A simulator cabin's power electronics, about 9 kg, need an upright carrier that also serves as their common earth. To be mounted on its rear face: three servo drives 70 × 200 mm (M6, 220 apart), a supply 115 × 215 (M4, 232), breaker 80 × 85 (102), contactor 45 × 80 (97), relay 45 × 100 (117), terminal block 120 × 60 (77), an earth screw M4, and a board 160 × 80 on four standoffs, 150 × 70 apart. The floor has M6 threads at 275 mm either side of the middle, 20 and 100 mm behind that face. Gussets, 110 mm deep, stand 290 mm either side. Computers begin at 355 mm. A loom 75 mm wide arrives from the front, 62 mm above the floor. Stops reach 1 g. Four carriers a year.

One sheet can be panel and foot together: 3 mm 5052, laser cut and bent once. It is 600 mm wide, which leaves 55 mm to each computer, and 900 mm high, with a foot 115 mm deep. The sheet stays bare, since paint would insulate every case from the earth.

The drives stand in a row at 100 mm pitch, so 30 mm of air remains between them. Breaker, contactor and relay sit above, the terminal block below the supply. Nobody can reach behind the sheet once it stands in the cabin, so the holes are sized for pressed-in clinch nuts, 8.7 mm for M6 and 5.4 mm for M4.

A stop at 1 g on some 14 kg, half a metre up, tips the rack with about 70 N m. Screws at heel and toe of each gusset, 80 mm apart, share this at 430 N each. Their holes are 8 mm, to forgive the bend's tolerance. A window of 280 × 80 mm, from 20 to 100 mm above the floor, lets the loom through.

CAD program (CadQuery, mm):

```python
"""Rack."""

import cadquery as cq


def square_of(x, y, about=(0, 0)):
    return [(about[0] + i * x / 2, about[1] + j * y / 2) for i, j in ((-1, -1), (1, -1), (1, 1), (-1, 1))]


CLEAR = {3: 3.4, 4: 4.5, 6: 6.6, 8: 9, 10: 11, 12: 13.5, 16: 17.5, 20: 20.5}
CLINCH = {4: (5.4, 7.9, 2), 6: (8.7, 11, 4)}  # shank, body, height
SHEET = 3
SHEET_R = 3
RACK_W = 600
RACK_H = 900
RACK_FOOT = 115
RACK_SCREWS = square_of(550, 80, (0, -60))
RACK_GATE = (280, 80)
RACK_GATE_Z = 60
EARTH_AT = (220, 150)
BOARD_AT = (170, 790)
STANDOFF_D = 4.2
DRIVE_CASE, SUPPLY_CASE, BREAKER_CASE = (70, 200, 170, 220, 6), (115, 215, 30, 232, 4), (80, 85, 70, 102, 4)
CONTACTOR_CASE = (45, 80, 85, 97, 4)
RELAY_CASE = (45, 100, 110, 117, 4)
TERMINAL_CASE = (120, 60, 50, 77, 4)
DRIVE_SPOTS, SUPPLY_SPOT, TERMINAL_SPOT = [(x, 540) for x in (-20, -120, -220)], (170, 540), (170, 290)
BREAKER_SPOT, CONTACTOR_SPOT, RELAY_SPOT = (-220, 800), (-120, 800), (-20, 800)


def fixings(case, spot):
    return [(spot[0], spot[1] - case[3] / 2), (spot[0], spot[1] + case[3] / 2)]


RACK_FACE = cq.Workplane("XZ")
RACK_DEVICE_HOLES = {
    6: [p for s in DRIVE_SPOTS for p in fixings(DRIVE_CASE, s)],
    4: [
        *fixings(SUPPLY_CASE, SUPPLY_SPOT),
        *fixings(BREAKER_CASE, BREAKER_SPOT),
        *fixings(CONTACTOR_CASE, CONTACTOR_SPOT),
        *fixings(RELAY_CASE, RELAY_SPOT),
        *fixings(TERMINAL_CASE, TERMINAL_SPOT),
        EARTH_AT,
    ],
}
RACK_STANDOFFS = square_of(150, 70, BOARD_AT)

rack = (
    cq.Workplane("YZ")
    .moveTo(-RACK_FOOT, 0)
    .lineTo(-SHEET_R, 0)
    .tangentArcPoint((SHEET, SHEET + SHEET_R), relative=False)
    .lineTo(SHEET, RACK_H)
    .lineTo(0, RACK_H)
    .lineTo(0, SHEET + SHEET_R)
    .tangentArcPoint((-SHEET_R, SHEET), relative=False)
    .lineTo(-RACK_FOOT, SHEET)
    .close()
    .extrude(RACK_W / 2, both=True)
)
rack = (
    rack.copyWorkplane(cq.Workplane("XY", origin=(0, 0, SHEET)))
    .pushPoints(RACK_SCREWS)
    .hole(CLEAR[6] + 1.4, SHEET)
)
for thread, points in RACK_DEVICE_HOLES.items():
    rack = rack.copyWorkplane(RACK_FACE).pushPoints(points).hole(CLINCH[thread][0], SHEET)
rack = rack.copyWorkplane(RACK_FACE).pushPoints(RACK_STANDOFFS).hole(STANDOFF_D, SHEET)

gate = (
    cq.Workplane("XZ", origin=(0, 0, RACK_GATE_Z))
    .rect(*RACK_GATE)
    .extrude(-SHEET)
    .edges("|Y")
    .fillet(15)
)
rack = rack.cut(gate)

result = rack
```
